Cables and an air hose, in a bundle just over 40 mm across, rise through the swing axis of a robot, and this part keeps the gear grease around them out of their way. It stands still in the iron base, in a bore of 100 mm that runs 25 mm down from the floor of the grease room; above that floor, a sleeve with a 104 mm bore spins round it from 69 to 173 mm, and a 100 × 120 × 12 lip seal in the turning head rides on it from 211 to 223 mm. The head turns by ±180° at up to 125°/s, and 1,000 are needed a year.

Both the seal and the base ask for 100 mm outside, and that leaves 2 mm to the spinning sleeve. I turn the part from C45 steel tube with a 90 mm bore, so the wall is 5 mm and the bundle has ample room to twist.

The foot is 0.08 mm oversize on diameter and is pressed into the base, which holds the tube and closes the joint to grease. A collar of 106 mm, 4.5 mm high, lands on the floor and sets the height. The tube ends 226 mm above the floor; its last 3 mm taper to 98 mm, and the full diameter reaches just to the seal's far side. That taper alone doesn't save the seal's lip from being cut: on a 100 mm shaft the lead-in should start at 94.5 mm or less, and this one starts 3.5 mm too wide. The seal must therefore be pushed on over a fitting cone, which sits in the tube's mouth and carries the taper on from 98 to 94 mm; it is taken out before the cables go in.

The lip runs at only 2.2 rad/s × 0.05 m = 0.11 m/s, so a fine-turned face will do. Both mouths of the bore are flared by 2 mm to spare the cables, and the part is blackened.

The model, in build123d:

```python
"""Cable tube. z = 0 is the underside of the base; the floor of the grease room, on which the collar lands, is at z = 155."""

from build123d import *

PRESS = 0.04
DECK_Z, DECK_T = 160, 30
CABLE_TUBE_D, CABLE_TUBE_BORE = 100, 90
SEAL_Z = 366  # of the seal round the cable tube


def up(z, x=0, y=0):
    return Plane((x, y, z), (1, 0, 0), (0, 0, 1))


def outline(*corners):
    """A polygon; a third number rounds that corner."""
    with BuildSketch() as sketch:
        Polygon(*[c[:2] for c in corners], align=None)
        for x, y, radius in (c for c in corners if len(c) > 2):
            fillet(sketch.vertices().sort_by_distance((x, y, 0))[0], radius)
    return sketch.sketch


def turn(plane, profile, mode=Mode.ADD):
    """A profile of (radius, height) corners, revolved about the plane's normal."""
    return revolve(plane.location * Plane.XZ.location * outline(*profile), Axis(plane.origin, plane.z_dir), mode=mode)


def each(cuts):
    return [cut for entry in cuts.values() for cut in (entry if isinstance(entry, list) else [entry])]


def machine(cuts):
    """Takes the seats, pads and holes out of the part that is being built."""
    for cut in each(cuts):
        add(cut.tools(), mode=Mode.SUBTRACT, clean=False)


TUBE_Z = (DECK_Z - DECK_T, SEAL_Z + 15)
CABLE_TUBE_OUT = [(49, TUBE_Z[0]), (CABLE_TUBE_D / 2 + PRESS, TUBE_Z[0] + 2), (CABLE_TUBE_D / 2 + PRESS, DECK_Z - 5), (53, DECK_Z - 5), (53, DECK_Z - 0.5),
                  (CABLE_TUBE_D / 2, DECK_Z - 0.5), (CABLE_TUBE_D / 2, TUBE_Z[1] - 3), (49, TUBE_Z[1])]
CABLE_TUBE_IN = [(CABLE_TUBE_BORE / 2 + 2, TUBE_Z[0]), (CABLE_TUBE_BORE / 2, TUBE_Z[0] + 3), (CABLE_TUBE_BORE / 2, TUBE_Z[1] - 3), (CABLE_TUBE_BORE / 2 + 2, TUBE_Z[1])]
outside = CABLE_TUBE_OUT
inside = CABLE_TUBE_IN
cuts = None

with BuildPart() as piece:
    turn(up(0), outside + (inside or [(0, outside[0][1]), (0, outside[-1][1])])[::-1])
    machine(cuts or {})

result = piece.part
```
